Inside the elbow of a robot arm, a servo motor turns the forearm through a toothed belt. Hold that motor to the elbow's front wall.

Datum: the wall's inner face and the forearm axis. The motor's axis is parallel, 56.5 mm lower. Its 60 mm square face looks at the wall, with a Ø50 pilot 2.5 mm high, four Ø4.5 through holes for M4 screws on Ø70 and a shaft 19 mm long.

The belt runs upward, 5.5 to 14.5 mm behind the wall. The motor's pulley is Ø33.8 over its flange and covers 7 to 18.5 mm of the shaft, measured from the motor's face.

Two M4 screws come through the wall from the front, 61 mm below the forearm axis and 24 mm to each side. Their holes let the motor slide 1.5 mm up or down to tension the belt, which pulls with up to 100 N in work. The elbow is sealed and dry. Make 400 a year.

To bring the pulley in line with the belt, the motor's face must stand 22 mm behind the wall. The bracket is therefore a plate on two legs. It is milled from one block of 6061 in two set-ups, which keeps the leg ends parallel to the motor's seat, so the belt runs straight.

The plate is 60 mm square, like the motor, and 5 mm thick, tapped through for the four M4. A Ø50.1 recess, 2.8 mm deep, centres the pilot. A Ø36 hole in the middle lets the bracket come off over the Ø33.8 pulley.

The legs are 10.5 × 14 mm. They stand beside the pulley, 2.6 mm clear of its flange, and leave the top open for the belt. Each is tapped M4, 10 mm deep, from its end, so the screws can be loosened from outside to set the tension.

The model, in OpenSCAD:

```openscad
/*
J4 motor bracket.

The origin is the middle of the motor's face; z points to the wall, at z = 22, and y up to the forearm axis, at y = 56.5.
J4_WALL_X, J4_MOTOR_X, J4_MOTOR_Z and J4_LEGS are measured from the elbow's joint, 40 mm below the forearm axis.
*/

$fn = 96;
eps = 0.01;

J4_OFFSET = 40;
PITCH = 0.7;  // M4
POINT = 140;  // drill point
MOTOR_SPIGOT = 50;
MOTOR_PCD = 70;
SPIGOT = 2.5;
BELT_CENTRES = 56.5;
J4_WALL_X = 66;
J4_MOTOR_X = 44;
J4_MOTOR_Z = J4_OFFSET - BELT_CENTRES;
J4_PLATE = 5;
J4_LEGS = [for (y = [-24, 24]) [y, -21]];

LEG_IN = 19.5;
LEG_OUT = 30;
LEG_HALF = 7;
LEG_HEIGHT = J4_WALL_X - J4_MOTOR_X;
LEG_SPOTS = [for (leg = J4_LEGS) [leg[0], leg[1] - J4_MOTOR_Z]];
CORNER = 7;
SCREW = 4;

// A rectangle with round corners
module rounded(w, h, r) {
    offset(r = r) square([w - 2 * r, h - 2 * r], center = true);
}

// A blind tapped hole, down from z = 0; the drill goes past the thread
module tapped(d, depth) {
    core = (d - PITCH) / 2;
    under = 2.5 * PITCH;
    rotate_extrude()
        polygon([
            [0, -depth - under - core / tan(POINT / 2)],
            [core, -depth - under],
            [core, -depth],
            [d / 2, -depth],
            [d / 2, 0.5],
            [0, 0.5]
        ]);
}

module legs() {
    for (spot = LEG_SPOTS)
        translate([sign(spot[0]) * (LEG_IN + LEG_OUT) / 2, spot[1], LEG_HEIGHT / 2])
            cube([LEG_OUT - LEG_IN, 2 * LEG_HALF, LEG_HEIGHT], center = true);
}

difference() {
    union() {
        linear_extrude(J4_PLATE) rounded(2 * LEG_OUT, 2 * LEG_OUT, CORNER);
        legs();
    }

    // Way for the pulley
    translate([0, 0, -1]) cylinder(d = 36, h = J4_PLATE + 2);

    // Leg screws
    for (spot = LEG_SPOTS)
        translate([spot[0], spot[1], LEG_HEIGHT]) tapped(SCREW, 10);

    // Motor pilot
    translate([0, 0, -eps]) cylinder(d = MOTOR_SPIGOT + 0.1, h = SPIGOT + 0.3 + eps);

    // Motor screws, tapped right through
    for (k = [0 : 3])
        rotate([0, 0, 45 + 90 * k])
            translate([MOTOR_PCD / 2, 0, -0.5])
                cylinder(d = SCREW, h = J4_PLATE + 1);
}
```
